This is the body of a hand-worked toy gripper. The palm pushes on its rear end, and two jaws turn at its front. Datum: midway between the jaw pivots, x toward the jaws, y across.

- Pivot pins at (0, ±31.5), 9.76 mm over their corners, turn freely. Their heads stand 4.3 mm apart and hold the frame and a 2 to 2.05 mm jaw.
- Drive pins of the same size cross the frame 20 mm from each pivot. They swing 62°, from straight inward toward +x, and mustn't be stopped.
- A slider 56.5 long, 58.5 wide and 2 to 2.05 thick runs in the frame's plane. Its front stops at x = -10.5; it travels 19.2 mm rearward, plus 2 mm for play and wear.
- Keys 19.5 x 2 to 2.05 mm, long side along x, are pressed in at (-41.5, ±34.5).
- Bands 1.3 mm thick pull forward with about 2 N from (-65, ±39).
- Palm: up to 100 N, no further back than x = -108.
- Indoor use; 20,000 a year.

The slider and jaw set the layer, so the frame is 2 mm plywood, laser-cut in one piece.

The window is 78.5 x 59 mm. That gives the slider 0.5 mm of play across, and leaves 2.8 mm behind it at the end of its travel. Pivot holes are 10 mm. The curved slots are also 10 mm wide and run 2.5° past each end of the swing, about 0.9 mm, so they never stop a drive pin.

Each key slot is 19.42 x 2.05 mm. It grips the key by its ends, with 0.08 mm of interference, and doesn't depend on the sheet's exact thickness.

The palm bar is 13.5 mm deep. At 100 N over the 59 mm window it bends with 100 × 59 / 8 = 738 N·mm, or 12 MPa. The rails are 12.5 mm wide.

Each band lies in an L-shaped notch behind a 7 mm finger. The finger points to the rear, so the band's forward pull draws it to the root.

CAD program (CadQuery, mm):

```python
"""Frame."""

import math

import cadquery as cq

SHEET = 2
GRADE = 0.05  # a sheet is at most so much thicker than SHEET
SLIP_SLOT = SHEET + GRADE  # takes any sheet of the grade without force
PRESS = 0.08  # interference between cut edges, which holds whatever the sheet's thickness
HOLE_D = 10
CORNER_R = 5
PIVOT_Y = 31.5
CRANK = 20  # from a jaw's pivot to its drive pin
JAW_OPEN = 62  # degrees from shut
FRAME_L = 129
FRAME_W = 84
NOSE_X = 26.5
NOSE_W = 74
PALM_X = NOSE_X - FRAME_L
WINDOW_L = 78.5
WINDOW_W = 59
WINDOW_FRONT = -10.5
SLOT_OVERRUN = 2.5  # degrees past each end of the jaw's swing
NOTCH_END = -64.5  # where the band lies
NOTCH_L = 9.5
NOTCH_W = 2
NOTCH_MOUTH = 2.5
HOOK_W = 2.5  # the fingers that hold the bands, on frame and jaws
HOOK_R = 1
KEY_X = -41.5
KEY_Y = 34.5
KEY_L = 19.5  # of the key itself; its slot is shorter by PRESS
SIDES = (1, -1)  # upper, lower


def both_sides(x, y):
    return [(x, side * y) for side in SIDES]


def polar(radius, angle):
    return (radius * math.cos(math.radians(angle)), radius * math.sin(math.radians(angle)))


def rounded_plate(length, width):
    return (
        cq.Workplane("XY")
        .box(length, width, SHEET, centered=(True, True, False))
        .edges("|Z")
        .fillet(CORNER_R)
    )


edge = FRAME_W / 2
mouth = NOTCH_END - NOTCH_L
rail_r = edge - PIVOT_Y

# The rails end in a round about each pivot, under the jaws
frame = (
    cq.Workplane("XY")
    .moveTo(PALM_X, -edge)
    .lineTo(0, -edge)
    .threePointArc((rail_r, -PIVOT_Y), (0, rail_r - PIVOT_Y))
    .lineTo(0, PIVOT_Y - rail_r)
    .threePointArc((rail_r, PIVOT_Y), (0, edge))
    .lineTo(PALM_X, edge)
    .close()
    .extrude(SHEET)
    .edges("|Z and <X")
    .fillet(CORNER_R)
    .union(rounded_plate(2 * NOSE_X, NOSE_W))
)

# L-shaped notches for the bands
hook_tip = mouth + NOTCH_MOUTH
frame = (
    frame.pushPoints(both_sides(mouth, edge - HOOK_W - NOTCH_W / 2))
    .rect(NOTCH_L, NOTCH_W, centered=(False, True))
    .cutBlind(SHEET)
    .pushPoints(both_sides(mouth, edge))
    .rect(NOTCH_MOUTH, 2 * HOOK_W, centered=(False, True))
    .cutBlind(SHEET)
    .edges("|Z")
    .edges(cq.selectors.BoxSelector((hook_tip - 0.1, -edge - 1, -1), (hook_tip + 0.1, edge + 1, SHEET + 1)))
    .fillet(HOOK_R)
)

window = rounded_plate(WINDOW_L, WINDOW_W).translate((WINDOW_FRONT - WINDOW_L / 2, 0, 0))
frame = (
    frame.cut(window)
    .pushPoints(both_sides(0, PIVOT_Y))
    .circle(HOLE_D / 2)
    .cutBlind(SHEET)
    # Each key is gripped by its ends, and is free across its thickness
    .pushPoints(both_sides(KEY_X, KEY_Y))
    .rect(KEY_L - PRESS, SLIP_SLOT)
    .cutBlind(SHEET)
)

# Curved slots, in which the drive pins swing about the pivots
start = -(90 + SLOT_OVERRUN)
end = start + JAW_OPEN + 2 * SLOT_OVERRUN
middle = (start + end) / 2
inner = CRANK - HOLE_D / 2
outer = CRANK + HOLE_D / 2
slot = (
    cq.Workplane("XY", origin=(0, PIVOT_Y, 0))
    .moveTo(*polar(outer, start))
    .threePointArc(polar(outer, middle), polar(outer, end))
    .tangentArcPoint(polar(inner, end), relative=False)
    .threePointArc(polar(inner, middle), polar(inner, start))
    .tangentArcPoint(polar(outer, start), relative=False)
    .close()
    .extrude(SHEET)
)
frame = frame.cut(slot).cut(slot.mirror("XZ", (0, 0, 0)))

result = frame
```
